A shaker carriage slides on four short round shafts, and every shaft needs a stand on the table. With two carriages in a machine that makes 240 stands a year.

Datum: the table's surface, below the shaft's middle. The shaft is 16 mm in diameter and 100 long, with an M6 thread in each end, and its axis lies 40 mm up. A bushing housing, 84 mm long and 32 mm in diameter, moves 3 mm along it at 15 Hz. The carriage's side plate runs parallel to the shaft, 26 mm from its axis. The table has M5 threads at ±25 mm along the shaft's direction.

Reckon with 200 N up or down on the shaft and 40 N of drag along it. The four shafts must be lined up with the bushings at assembly.

The shaft's threaded ends suggest a U: two legs 100 mm apart with the shaft screwed between them, which also ties the legs together. It is laser-cut from 5 mm S235, folded twice and zinc plated.

The stand is 28 mm wide and so clears the carriage's side plate by 12 mm. The legs are 54 mm high, 14 above the axis.

An upward pull is the worst load. Each leg lifts with 100 N, 27.5 mm beyond the foot's screw, and takes 20 N of drag 40 mm up: 3,550 N mm on the 94 mm³ section through the hole is 38 MPa, low enough for endless shaking.

Holes of 5.5 mm for M5 leave play to set the stands in line by measure. These screws must be tightened before the carriage goes on: its bushing housings then lie over them and leave 14 mm above a cap screw's head, too little for a key. Holes of 6.6 mm for M6 leave the shafts 0.3 mm each way, so they can settle in line with the bushings before the screws in their ends are tightened.

CAD program (CadQuery, mm):

```python
"""Guide stand."""

import cadquery as cq

CLEAR = {3: 3.4, 4: 4.5, 5: 5.5, 6: 6.6, 8: 9, 10: 11}  # clearance holes
TABLE_Z = 685
GUIDE_Z = 725
GUIDE_L = 100
STAND_T = 5
STAND_HOLES = (-25, 25)

x, top = GUIDE_L / 2 + STAND_T, GUIDE_Z - TABLE_Z

# folded sheet with an inside radius of STAND_T
inside = (
    cq.Workplane("XY", origin=(0, 0, STAND_T))
    .box(GUIDE_L, 28, top + 14 - STAND_T, centered=(True, True, False))
    .edges("|Y and <Z")
    .fillet(STAND_T)
)
stand = (
    cq.Workplane("XY")
    .box(2 * x, 28, top + 14, centered=(True, True, False))
    .edges("|Y and <Z")
    .fillet(2 * STAND_T)
    .cut(inside)
)

guide_holes = cq.Workplane("YZ", origin=(0, 0, top)).circle(CLEAR[6] / 2).extrude(x, both=True)
table_holes = (
    cq.Workplane("XY")
    .pushPoints([(dx, 0) for dx in STAND_HOLES])
    .circle(CLEAR[5] / 2)
    .extrude(STAND_T)
)

result = stand.cut(guide_holes).cut(table_holes)
```
